This is the pivot of a door lever on a clean-room oven. It joins a hand rod to a flat latch hook and lets both turn on one screw.

- Pivot: a shoulder screw, 12 mm in diameter and 20 mm long under its head. Hook and hub together must turn freely within that length.
- Bearing: a dry bush, 12 × 14 × 15 mm, pressed in.
- Hook: 6.35 mm plate with a 19.2 mm hole, at the door's end of the screw.
- Rod: 12.7 mm round bar, arriving at right angles to the axis.
- Loads: 1.5 kN across the pivot from the latch; up to 250 N by hand at 97 mm from the axis.
- Hook and rod are fixed for good.

We need 60 a year.

Everything here sits on one axis, so the hub is turned from 304 bar, which welds to a stainless hook and rod.

A 19 mm spigot, 6.35 mm long, fills the hook's hole and centres it for welding. The body behind it is 31.75 mm in diameter and 13.35 mm long, just wider than the rod. Together they measure 19.7 mm, which leaves 0.3 mm of end play on the 20 mm screw.

A slot 12.8 mm wide and 3 mm deep in the rim seats the rod's end. It keeps the rod square during welding and helps to carry the 24 N·m that a hard pull gives. Almost 6 mm of metal remains between slot and bore.

The bore is 14 mm, and is reamed only after welding, because the heat would pull it out of round. The latch load presses the bush with 1,500 / (12 × 15) = 8 N/mm².

The model, in CadQuery:

```python
"""Handle hub."""

import cadquery as cq

EDGE = 0.5
HOOK_T = 6.35
HUB_D = 31.75
HUB_L = 13.35
HUB_SPIGOT = 19
PIVOT_BUSH_D = 14
ROD_SLOT = 12.8
ROD_SEAT = 3

hub = (
    cq.Workplane("XY")
    .circle(HUB_D / 2)
    .extrude(HUB_L)
    .faces(">Z")
    .edges()
    .chamfer(EDGE)
    .faces("<Z")
    .workplane()
    .circle(HUB_SPIGOT / 2)
    .extrude(HOOK_T)
    .faces(">Z")
    .workplane()
    .hole(PIVOT_BUSH_D)
)

# the rod is welded into this slot
slot = (
    cq.Workplane("XY")
    .center(0, -HUB_D / 2)
    .rect(ROD_SLOT, 2 * ROD_SEAT)
    .extrude(HUB_L)
)

result = hub.cut(slot)
```
